Hold an upright round post, 9.96 mm in diameter, beside a laser head so that its height can be set and locked. The post's axis stands 15 mm from the head's flat side face, midway between two M5 threads that lie level, 37 mm apart, and take 10 mm of screw. From the post hang a heat shield, whose 0.55 kg centre lies 57 mm to one side of the axis, and an air nozzle that starts 40 mm below the threads; all together weigh 0.7 kg. The head rides on a robot, above work at up to 1,400 °C. The yearly need is 150, and the lock must be within reach from outside.

The post must slide and then stay put. A reamed 10 mm bore in a milled 6061 block gives it 0.04 mm of play, and an M5 set screw from the outer face locks it. The 7 mm wall there gives the 6 mm set screw its full thread.

The shield's weight tips the post with 0.55 x 9.81 x 0.057 = 0.31 N·m. Over a bore 28 mm long that is a pair of forces below 20 N, which leaves plenty for the robot's movements. The block ends 14 mm below the threads, 26 mm above the nozzle.

In plan it is a T: a 10 mm flange, 48 mm wide, lies on the head, and a boss 20 mm wide holds the post. The inner corners have a radius of 4.2 mm, which just clears the heads of the two M5 screws.

The model, in CadQuery:

```python
"""Post clamp, z up. The origin is on the laser beam's axis: the head's side face is x = 48, the post's axis x = 63, and the two threads lie at z = -200."""

import cadquery as cq

CLEARANCE = {3: 3.4, 4: 4.5, 4.2: 4.8, 5: 5.5, 6: 6.6, 8: 9, 10: 11, 12: 13.5, 16: 17.5}
FOCUS_W = 96
POST_D = 10
POST_X = 63
CLAMP_Z = (-214, -186)

CLAMP = [(FOCUS_W / 2, -24), (FOCUS_W / 2 + 10, -24), (FOCUS_W / 2 + 10, -10), (POST_X + 12, -10),
         (POST_X + 12, 10), (FOCUS_W / 2 + 10, 10), (FOCUS_W / 2 + 10, 24), (FOCUS_W / 2, 24)]
MID_Z = sum(CLAMP_Z) / 2

# the plate with its boss, and their rounded corners
clamp = (
    cq.Workplane("XY", origin=(0, 0, CLAMP_Z[0]))
    .polyline(CLAMP).close()
    .extrude(CLAMP_Z[1] - CLAMP_Z[0])
    .edges("|Z")
    .edges(cq.selectors.BoxSelector((FOCUS_W / 2 + 9, -11, CLAMP_Z[0]), (FOCUS_W / 2 + 11, 11, CLAMP_Z[1])))
    .fillet(4.2)
    .edges("|Z and >X").fillet(2)
    .edges("|Z and (<Y or >Y)").fillet(1)
)

# the post's bore
clamp = clamp.copyWorkplane(cq.Workplane("XY", origin=(POST_X, 0, CLAMP_Z[1]))).hole(POST_D)

# the post screw's thread
clamp = clamp.copyWorkplane(cq.Workplane("YZ", origin=(POST_X + 12, 0, MID_Z))).hole(5, 12)

# the clamp screws' clearance holes
clamp = (
    clamp.copyWorkplane(cq.Workplane("YZ", origin=(FOCUS_W / 2 + 10, 0, MID_Z)))
    .pushPoints([(-18.5, 0), (18.5, 0)])
    .hole(CLEARANCE[5], 10)
)

result = clamp
```
